This piece holds one rotor of a spraying drone on its arm and houses the speed controller. With heights from the arm tube's axis and distances inward from the rotor's axis, the 40 mm tube ends at 50 mm and has a 4.1 mm locating hole underneath at 64 mm; a cap closes over it by M3 screws at 86 and 98 mm, 27 mm to each side, with its ears at +1 mm; two 12 x 24 x 6 bearings lie at +4 to +10 and +32 to +38; a stator of 30.05 mm bore stands on +15; a 91 mm bell turns above +8; and a cover at -14 carries a 68 x 12 mm controller and has M3 screws on a 40 mm radius, its leads entering by a 14 mm bush at -5 and leaving upward 30 mm inward and 14 mm aside. Thrust reaches 150 N, drawing the lower bearing upward, the unit is hosed down, and 2,000 are needed yearly.

So many seats in one wet housing would take long to mill from solid, and 2,000 a year pay for a die. I cast it in A380, parted 1 mm below the tube's axis with 2° of draft each way, and then machine the post, bores and threads.

A 91 mm drum with walls of 2.7 to 3.7 mm covers the controller. From its deck rises a post 30 mm across, which leaves 3 mm round the bearings; its thicker foot ends in the stator's shoulder. The bearings go in from opposite ends against shoulders at +10 and +32, so thrust presses the lower one into solid metal.

A half-round cradle takes the tube, and a bulkhead, 3 mm thick at the parting, shuts its end. Its draft brings its face 19 x tan 2° = 0.66 mm further inward at the tube's underside. From 49.5 mm at the parting the face would reach 50.16 mm, and the tube would strike it 0.16 mm before the locating holes met, while the M4 screw has only 0.05 mm of play to each side. So I start the face at 49 mm, which leaves 0.34 mm clear at the underside. The neck behind it, 38 x 20 mm, sees 150 x 0.05 = 7.5 N m, about 3 MPa even with the lead hole. Pads beside the cradle rise to +0.7, so the cap's ears close by 0.3 mm and then stop. A boss below holds the M4 locating screw.

CAD program (CadQuery, mm):

```python
"""Motor base."""

import math
import cadquery as cq

TUBE_D = 40
MOTOR_D, BASE_WALL, BASE_BOTTOM, BASE_TOP, BASE_PARTING, CAST_DRAFT = 91, 3, -14, 6, -1, 2
CRADLE_X, BULKHEAD_X, BULKHEAD_T, CRADLE_D, FLANGE_T = -105, -49, 3, 46, 6  # the bulkhead's drafted face clears the tube's end
EAR_X = -79
EAR_Y = 32
CRADLE_SCREWS = [(x, y) for x in (-98, -86) for y in (-27, 27)]
STOP_PAD, CLAMP_NIP = (20, 7), 0.3  # the clamp's ears close by the nip and then bear on these pads
MOTOR_PEG_X = -64
MOTOR_PEG_Z = -25
POST_D, POST_TOP, POST_FOOT_D, POST_BORE = 30, 38, 34, 21
BEARING_W = 6
BEARING_SEAT = 23.99
LEAD_IN = 0.4
BEARING_ZS = (4, POST_TOP - BEARING_W)
LEAD_HOLE_D, LEAD_HOLE_Z, PHASE_HOLE, PHASE_HOLE_D = 14, -5, (-30, 14), 12
COVER_SCREW_R = 40
STATOR_Z = 15


def tan(degrees):
    return math.tan(math.radians(degrees))


def turned(points):
    """A round piece about Z, from (diameter, position along the axis)."""
    section = cq.Workplane("XZ").polyline([(d / 2, s) for d, s in points]).close()
    return section.revolve(360, (0, 0, 0), (0, 1, 0))


def outline(points):
    return cq.Sketch().polygon([*points, points[0]])


def drafted(sketch, height, at=(0, 0)):
    """A prism that narrows upward or downward from the mould's parting."""
    return cq.Workplane("XY", origin=(*at, BASE_PARTING)).placeSketch(sketch).extrude(height, taper=CAST_DRAFT)


def rod(diameter, x0, x1, z=0):
    return cq.Workplane("YZ", origin=(x0, 0, z)).circle(diameter / 2).extrude(x1 - x0)


def slab(x0, x1, height):
    """A wide block across the arm, from the parting upward or downward; both ends are drafted."""
    lean = abs(height) * tan(CAST_DRAFT)
    return (
        cq.Workplane("XZ", origin=(0, 0, BASE_PARTING))
        .polyline([(x0, 0), (x1, 0), (x1 - lean, height), (x0 + lean, height)])
        .close()
        .extrude(CRADLE_D, both=True)
    )


deck, slope = BASE_TOP - BASE_WALL, 2 * tan(CAST_DRAFT)
drum = turned([
    (0, BASE_BOTTOM),
    (MOTOR_D + slope * (BASE_BOTTOM - BASE_PARTING), BASE_BOTTOM),
    (MOTOR_D, BASE_PARTING),
    (MOTOR_D - slope * (BASE_TOP - BASE_PARTING), BASE_TOP),
    (0, BASE_TOP),
])
room = turned([
    (0, BASE_BOTTOM),
    (MOTOR_D - 2 * BASE_WALL - 0.4, BASE_BOTTOM),
    (MOTOR_D - 2 * BASE_WALL - 1.6, deck - 1),
    (MOTOR_D - 2 * BASE_WALL - 3.6, deck),
    (0, deck),
])
seat = [(POST_D, STATOR_Z), (POST_D, POST_TOP - 0.5), (POST_D - 1, POST_TOP)]
post = turned([(0, BASE_TOP), (POST_FOOT_D + 0.6, BASE_TOP), (POST_FOOT_D, STATOR_Z), *seat, (0, POST_TOP)])
low, high = BEARING_ZS[0] + BEARING_W, BEARING_ZS[1]
rim = [(BEARING_SEAT, POST_TOP - LEAD_IN), (BEARING_SEAT + 2 * LEAD_IN, POST_TOP)]
lead_in = [(BEARING_SEAT + 2 * LEAD_IN, deck), (BEARING_SEAT, deck + LEAD_IN)]
bore = turned([
    (0, deck),
    *lead_in,
    (BEARING_SEAT, low),
    (POST_BORE - 0.6, low),
    (POST_BORE + 0.6, high),
    (BEARING_SEAT, high),
    *rim,
    (0, POST_TOP),
])

(x0, y), (x1, _) = CRADLE_SCREWS[1::2]
pad = drafted(
    cq.Sketch().rect(*STOP_PAD).vertices().fillet(2),
    -2 * BASE_PARTING - CLAMP_NIP,
    at=((x0 + x1) / 2, y),
)
side = [(CRADLE_X, EAR_Y), (EAR_X, EAR_Y), (-66, EAR_Y - 4), (-48, EAR_Y - 2), (-24, EAR_Y + 5)]
flange = drafted(outline([*((x, -y) for x, y in side), *side[::-1]]).vertices().fillet(3), -FLANGE_T)
neck_outline = outline([(BULKHEAD_X + 1, -19), (-36, -19), (-36, 19), (BULKHEAD_X + 1, 19)])
neck = drafted(neck_outline, BASE_TOP - BASE_PARTING).union(drafted(neck_outline, BASE_BOTTOM - BASE_PARTING))

bulkhead_end = BULKHEAD_X + BULKHEAD_T
cradle = rod(CRADLE_D, CRADLE_X - 1, bulkhead_end + 1).intersect(slab(CRADLE_X, bulkhead_end, -CRADLE_D / 2 - 1))
# shuts the tube's end
bulkhead = rod(CRADLE_D - 0.2, BULKHEAD_X - 1, bulkhead_end + 1, BASE_PARTING).intersect(
    slab(BULKHEAD_X, bulkhead_end, CRADLE_D / 2 + 1)
)
bed = rod(TUBE_D, CRADLE_X - 1, BULKHEAD_X + 2).intersect(
    cq.Workplane("XZ")
    .polyline([
        (CRADLE_X - 2, -TUBE_D),
        (BULKHEAD_X + (-TUBE_D - BASE_PARTING) * tan(CAST_DRAFT), -TUBE_D),
        (BULKHEAD_X + (TUBE_D - BASE_PARTING) * tan(CAST_DRAFT), TUBE_D),
        (CRADLE_X - 2, TUBE_D),
    ])
    .close()
    .extrude(TUBE_D, both=True)
)

peg = cq.Workplane(obj=cq.Solid.makeCone(4.5, 4.8, 6, cq.Vector(MOTOR_PEG_X, 0, MOTOR_PEG_Z)))
boss = cq.Solid.makeCone(3.8, 4.4, deck - BASE_BOTTOM)
cover_screws = cq.Workplane("XY", origin=(0, 0, BASE_BOTTOM)).polarArray(COVER_SCREW_R, 45, 360, 4)
phase_hole = cq.Workplane(
    obj=cq.Solid.makeCone(PHASE_HOLE_D / 2, PHASE_HOLE_D / 2 - 0.2, BASE_WALL, cq.Vector(*PHASE_HOLE, deck))
)

base = (
    drum.union(flange)
    .union(neck)
    .union(cradle)
    .union(bulkhead)
    .union(pad)
    .union(pad.mirror("XZ"))
    .union(peg)
    .cut(bed)
    .cut(room)
    .union(cover_screws.eachpoint(lambda loc: boss.moved(loc)))
    .union(post)
    .cut(bore)
    .cut(phase_hole)
)

base = (
    base.cut(cover_screws.circle(3 / 2).extrude(10))
    .cut(cq.Workplane("XY").pushPoints(CRADLE_SCREWS).circle(3 / 2).extrude(10, both=True))
    .cut(cq.Workplane("XY", origin=(MOTOR_PEG_X, 0, MOTOR_PEG_Z)).circle(4 / 2).extrude(8))
    .cut(rod(LEAD_HOLE_D, -MOTOR_D / 2 - 8, -MOTOR_D / 2 + 8, LEAD_HOLE_Z))
)

result = base
```
